This part is the socket on a sewer crawler's tail into which the cable plug is screwed. Datum: the hull's tail face, on the cable's axis.

- The hull has a 20 mm hole on the axis, in a 12 mm aluminium wall.
- Plug: a nose 21.9 mm across and 14 mm long, with a 2.7 mm slot that must be engaged before the contacts meet. Its coupling nut is M30 x 1.5 with 14 mm of thread, and 36 mm across. The plug's shoulder stops 28 mm from the datum.
- A round connector insert, 13.95 mm across and 14 mm long, sits on the axis with its contact face 13.8 mm from the datum. Its pins stand 4 mm out of that face; their sockets lie flush with the end of the plug's nose.
- A 15 mm cylinder stands on the tail, 40 mm from the axis.
- Load: 1,000 N of cable pull along the axis.
- Gas at 1 bar inside the hull; sewage and grit outside; the plug is coupled daily.
- 150 a year.

A thread that is coupled daily in grit would soon wear in aluminium, so I turn this part from stainless 303.

The flange is 64 mm across and 9 mm thick, which still clears the neighbouring cylinder. Four M5 screws on a radius of 25.5 mm carry the pull, 250 N each, and their heads stay outside the coupling nut. An O-ring groove, 28 mm inside, seals round the hull's hole and lies within the screws, which sit in blind holes and so need no seals of their own.

The M30 neck has a 3 mm relief at its root, where the threading tool runs out. Inside, a 22 mm bore guides the plug's nose and ends 0.2 mm beyond it, so that the plug seats on the socket's end. Below that, a 14 mm bore takes the insert, which is potted in with resin; the resin holds it and keeps the hull's gas in.

A 2.5 mm pin hole in the bore's floor, 9.2 mm off the axis, holds the key for the plug's slot. The key is a 2.5 x 10 mm dowel, pressed in 4 mm deep, so it stands 6 mm out of the floor, 2 mm more than the contacts. Less its 0.25 mm chamfer, it meets the slot about 1.8 mm before they meet. At the thinnest threaded section, about 240 mm², 1,000 N makes 4 MPa; wear and handling set the sizes, not strength.

CAD program (CadQuery, mm):

```python
"""Rear plate. The tether socket, M30 x 1.5."""

from math import radians, tan
import cadquery as cq

CLEARANCE = {2: 2.4, 2.5: 2.9, 3: 3.4, 4: 4.5, 5: 5.5, 6: 6.6, 8: 9}
DRILL_POINT, TIGHT = 140, 0.02  # a seat for a bearing or dowel is this much under size
SEAL_GROOVE, SEAL_DEPTH = 2.1, 1.15  # for 1.5 mm O-rings
TAIL_X = 262
REAR_PLATE_T = 9
REAR_BOLT_R = 25.5
SOCKET_END = 290
PLUG_NOSE, PLUG_NOSE_D, PLUG_KEY_R = 14, 22, 9.2  # the key pin meets its slot 1.8 before the contacts meet


def drill(mouth, d, depth):
    """A drilled hole with its point, entered from above."""
    tip = depth + d / 2 / tan(radians(DRILL_POINT / 2))
    return (
        cq.Workplane("XZ")
        .polyline([(0, 0), (d / 2, 0), (d / 2, -depth), (0, -tip)])
        .close()
        .revolve(360, (0, 0), (0, 1))
        .translate(mouth)
    )


t, end, r = REAR_PLATE_T, SOCKET_END - TAIL_X, PLUG_NOSE_D / 2
floor = end - PLUG_NOSE - 0.2

# The half section (radius, height)
section = [
    (7, 0),
    (32 - 0.5, 0), (32, 0.5),
    (32, t - 1), (32 - 1, t),
    (13.8, t),
    (13.8, t + 3),
    (15, t + 4.2),
    (15, end - 1.2), (15 - 1.2, end),
    (r + 0.6, end), (r, end - 0.6),
    (r, floor),
    (7, floor),
]
plate = cq.Workplane("XZ").polyline(section).close().revolve(360, (0, 0), (0, 1))

seal = cq.Workplane("XY").circle(28 / 2 + SEAL_GROOVE).circle(28 / 2).extrude(SEAL_DEPTH)
bolts = (
    cq.Workplane("XY")
    .polarArray(REAR_BOLT_R, 45, 360, 4)
    .circle(CLEARANCE[5] / 2)
    .extrude(t)
)
plate = plate.cut(seal).cut(bolts).cut(drill((0, PLUG_KEY_R, floor), 2.5 - TIGHT, 5))

result = plate
```
